- Job: hold a sheet-metal end panel, with its buttons and socket, off a robot's bulkhead. One at either end, 400 a year.
- Datum: y outward from the robot's middle, x across, z up from the ground.
- Bulkhead: flat face at y 210, M4 screws at x ±40, z 90 and 155. Its cable window spans x ±33, z 82 to 160.
- Panel: 1.5 mm thick, upright outer face at y 266 from z 117 to 144.5. Above and below, it leans back at 45°.
- Panel screws, M3, square to the leaning faces. Points on the outside: x ±77, y 260.3, z 150.2, and x ±70, y 238.8, z 89.8.
- Keep clear: two button bodies, 22 mm across and 30 mm deep, at x ±30 on the upper slope, 17 mm above its crease. Also a socket, 24 mm across and 22 mm deep, at x 0 on the lower slope, 35 mm below its crease.
- Load: a 30 N push on a button.
- Outdoor use, dripping water.

Four points on two slopes have to be reached from one flat face, past buttons and a socket in the middle. One folded piece of 1.5 mm DC01 does it, laser-cut and powder coated.

- A back plate 96 mm wide takes the four bulkhead screws. A roof at z 165 and a sole at z 80 run outward from it.
- Both are cut away in the middle and reach the panel only near its sides, so buttons and socket have their room.
- Each ends in two ears bent to the panel's 45°, with clinch nuts for the M3 screws. The panel comes off from outside.
- A 60 × 46 mm window with rounded corners passes the cables.
- The four ears are bent first, while the blank is still flat around them.

The weak spot is the roof: each arm narrows to about 8.5 mm where it leaves the middle strip. The push on a button relies on the panel tying all four ears together.

CAD program (FreeCAD, mm):

```python
"""Panel bracket."""

import math
import FreeCAD as App
import Part
from FreeCAD import Vector

WHEELBASE = 400
AXLE_Y = WHEELBASE / 2
SHEET = 1.5
CLEAR = {2: 2.4, 3: 3.4, 4: 4.5, 5: 5.5}  # clearance holes
CLINCH = {3: (4.2, 6.3, 1.5), 4: (5.4, 7.9, 2)}  # self-clinching nuts: shank, body, height
SIDES = (1, -1)
CABLE_WINDOW, CABLE_WINDOW_Z = (60, 46), 123  # in the panel brackets
PANEL_Y = 266
PANEL_TOP = 144.5
PANEL_KNEE = 117
TOP_SCREW, LOW_SCREW = (77, 8), (70, -38.5)  # across, and up the facet from its crease
BRACKET_Z, BRACKET_X = (80, 165), 48
BLOCK_V = (-14, 10)  # the faces of bulkheads and uprights
BULKHEAD_SCREW_X, BULKHEAD_SCREW_Z = 40, (70.5, 90, 155)


def plate(outside, corners, rounded=(), radius=3):
    """Flat sheet from the corners of its outer face, which looks toward `outside`."""
    solid = Part.Face(Part.makePolygon(corners + corners[:1])).extrude(outside * -SHEET)
    if rounded:
        edges = [e for e in solid.Edges if abs(e.Length - SHEET) < 1e-4
                 and any(v.Point.distanceToPoint(c) < 1e-4 for v in e.Vertexes for c in rounded)]
        solid = solid.makeFillet(radius, edges)
    return solid


def bend(outside, a, b, angle):
    """A bend that starts at the edge a-b of an outer face and turns right-handed about the direction from a to b."""
    depth = outside * SHEET
    section = Part.Face(Part.makePolygon([a, b, b - depth, a - depth, a]))
    return section.revolve(a - depth * 2, b - a, angle)


def both(corners):
    """A symmetric outline from its right half, given from the first corner to the last."""
    return corners + [Vector(-c.x, c.y, c.z) for c in reversed(corners)]


def pierce(place, normal, d, depth=SHEET):
    """A hole's cylinder from a place on a sheet's face, both ways along the normal."""
    return Part.makeCylinder(d / 2, 2 * depth + 0.2, place - normal * (depth + 0.1), normal)


def facet(which):
    """The end panel's facets at the front of the robot: origin and normal."""
    origin, normal = {"top": (Vector(0, PANEL_Y, PANEL_TOP), Vector(0, 1, 1)),
                      "low": (Vector(0, PANEL_Y, PANEL_KNEE), Vector(0, 1, -1))}[which]
    return origin, normal.normalize()


def on_facet(which, x, up, depth=0.0):
    origin, normal = facet(which)
    upward = normal.cross(Vector(-1, 0, 0))
    return origin + Vector(x, 0, 0) + upward * up - normal * depth


PANEL_SCREWS = [(which, s * x, up) for which, (x, up) in (("top", TOP_SCREW), ("low", LOW_SCREW)) for s in SIDES]
BULKHEAD_SCREWS = [(s * BULKHEAD_SCREW_X, z) for z in BULKHEAD_SCREW_Z for s in SIDES]

y, (low, high) = AXLE_Y + BLOCK_V[1], BRACKET_Z
top_up, low_up = (high - PANEL_TOP) * math.sqrt(2) + SHEET, (low - PANEL_KNEE) * math.sqrt(2) - SHEET
top_y, low_y = on_facet("top", 0, top_up, SHEET).y, on_facet("low", 0, low_up, SHEET).y

# from the sharp corners to where the 90 and 45 degree bends start
fold = 2 * SHEET
crease = 2 * SHEET * math.tan(math.radians(22.5))
front, up, down = Vector(0, -1, 0), Vector(0, 0, 1), Vector(0, 0, -1)

web = both([Vector(BRACKET_X, y, low + fold), Vector(BRACKET_X, y, high - fold)])
roof = both([Vector(*c, high) for c in (
    (BRACKET_X, y + fold), (BRACKET_X, y + 8), (83, y + 22), (83, top_y - crease),
    (60, top_y - crease), (60, y + 26), (50, y + 18))])
sole = both([Vector(*c, low) for c in (
    (BRACKET_X, y + fold), (BRACKET_X, y + 4), (63, y + 12), (63, low_y - crease),
    (47, low_y - crease), (47, low_y - 4))])
top_ear = [on_facet("top", *c, SHEET) for c in (
    (60, top_up - crease), (83, top_up - crease), (83, 2.5), (70, 2.5), (60, top_up - 10))]
low_ear = [on_facet("low", *c, SHEET) for c in (
    (47, low_up + crease), (63, low_up + crease), (63, low_up + 3), (77, LOW_SCREW[1] - 3),
    (77, LOW_SCREW[1] + 7), (47, LOW_SCREW[1] + 7))]

middle = [
    plate(front, web),
    plate(up, roof),
    plate(down, sole),
    bend(front, Vector(BRACKET_X, y, high - fold), Vector(-BRACKET_X, y, high - fold), 90),
    bend(front, Vector(-BRACKET_X, y, low + fold), Vector(BRACKET_X, y, low + fold), 90),
]
ears = [
    plate(facet("top")[1], top_ear, top_ear[2:4]),
    plate(facet("low")[1], low_ear, low_ear[4:]),
    bend(up, Vector(83, top_y - crease, high), Vector(60, top_y - crease, high), 45),
    bend(down, Vector(47, low_y - crease, low), Vector(63, low_y - crease, low), 45),
]
ears += [ear.mirror(Vector(0, 0, 0), Vector(1, 0, 0)) for ear in ears]
bracket = middle[0].multiFuse(middle[1:] + ears).removeSplitter()

holes = [pierce(Vector(x, y, z), Vector(0, 1, 0), CLEAR[4]) for x, z in BULKHEAD_SCREWS[2:]]
holes += [pierce(on_facet(which, x, rise, SHEET), facet(which)[1], CLINCH[3][0]) for which, x, rise in PANEL_SCREWS]

width, height = CABLE_WINDOW
window = Part.makeBox(width, SHEET, height, Vector(-width / 2, y, CABLE_WINDOW_Z - height / 2))
window = window.makeFillet(8, [e for e in window.Edges if abs(e.Length - SHEET) < 1e-4])

result = bracket.cut(holes + [window]).removeSplitter()
Part.show(result)
```
